A gearmotor's M24 × 1.5 plastic nose stands up to 11.5 mm out of a pool cleaner's wall, through a 24.5 mm hole, and this part has to clamp it there from the wet side when turned to 4 N m with a spanner. It must stay inside a 40 mm circle and, on the thickest wall, below a drive pinion that turns 12.2 mm above the surface. It lives in chlorinated or salt water; the cleaner line uses 200,000 a year.

4 N m on an M24 thread pulls with roughly 4 / (0.2 × 0.024) = 830 N. A 36 mm flange spreads that over some 490 mm² of moulded wall, under 2 N/mm².

Pool water rules out plain steel, and PBT-GF30 matches the nose's stiffness and growth. It is moulded on an unscrewing core. The bore widens by about 0.1 mm in radius toward the wall, so that the core comes free in its first turn.

The hexagon is 32 mm across flats for a standard spanner, with its corners trimmed to stay on the flange. A round collar above it brings the length to 11.5 mm, which covers the nose to its end and still clears the pinion by 0.7 mm. The corners would be thick lumps, so six 2 mm holes core them out from below and leave a 2 mm roof. The flange's rim has a shallow relief over 28°.

CAD program (build123d, mm):

```python
"""Nut."""

from math import radians, tan
from build123d import *

DRAFT, FRONT_DRAFT, BORE_DRAFT = 1, 2, 0.6
WALL = 2
NOSE_D = 24
NUT_AF, NUT_FLANGE_D, NUT_FLANGE_T = 32, 36, 1.7
NUT_HEX_L = 8.3
NUT_COLLAR_D = 28.6
NUT_L = 11.5
NUT_NICK, NUT_NICK_ANGLE, NUT_NICK_AT = 0.6, 28, 120  # relief in the flange's rim
NUT_CORE_D, NUT_CORE_R = 2, 15  # core out the corners from under the flange
SLOPE, FRONT_SLOPE, BORE_SLOPE = (tan(radians(angle)) for angle in (DRAFT, FRONT_DRAFT, BORE_DRAFT))
UP = (Align.CENTER, Align.CENTER, Align.MIN)


def section(*corners, plane=Plane.XZ):
    """A closed outline through (r, z) corners; a third number rounds that corner."""
    with BuildSketch() as flat:
        Polygon(*[c[:2] for c in corners], align=None)
        for r, z, radius in (c for c in corners if len(c) == 3):
            fillet(flat.vertices().sort_by_distance((r, z, 0))[0], radius)
    return plane * flat.sketch


flange, collar, bore, sink = NUT_FLANGE_D / 2, NUT_COLLAR_D / 2, NOSE_D / 2, 0.6
entry = bore + BORE_SLOPE * (NUT_L - 2 * sink)  # the thread's core tapers, so that it comes free in its first turn
with BuildPart() as nut:
    with BuildSketch(Plane.XY.offset(NUT_FLANGE_T)):
        RegularPolygon(NUT_AF / 2, 6, major_radius=False)
        Circle(flange - 0.1, mode=Mode.INTERSECT)
    extrude(amount=NUT_HEX_L - NUT_FLANGE_T, taper=DRAFT / 2)
    Cylinder(flange, NUT_FLANGE_T, align=UP)
    revolve(section((0, NUT_HEX_L), (collar + 0.06, NUT_HEX_L), (collar, NUT_L, 0.5), (0, NUT_L)), Axis.Z)
    revolve(section((0, 0), (entry + sink, 0), (entry, sink), (bore, NUT_L - sink), (bore + sink, NUT_L), (0, NUT_L)), Axis.Z, mode=Mode.SUBTRACT)
    relief = section((flange - NUT_NICK - 0.1, 0), (flange + 1, 0), (flange + 1, NUT_FLANGE_T), (flange - NUT_NICK, NUT_FLANGE_T))
    revolve(Rot(0, 0, NUT_NICK_AT - NUT_NICK_ANGLE / 2) * relief, Axis.Z, NUT_NICK_ANGLE, mode=Mode.SUBTRACT)
    with PolarLocations(NUT_CORE_R, 6):
        Cone(NUT_CORE_D / 2, NUT_CORE_D / 2 - SLOPE * NUT_HEX_L, NUT_HEX_L - WALL, align=UP, mode=Mode.SUBTRACT)

result = nut.part
```
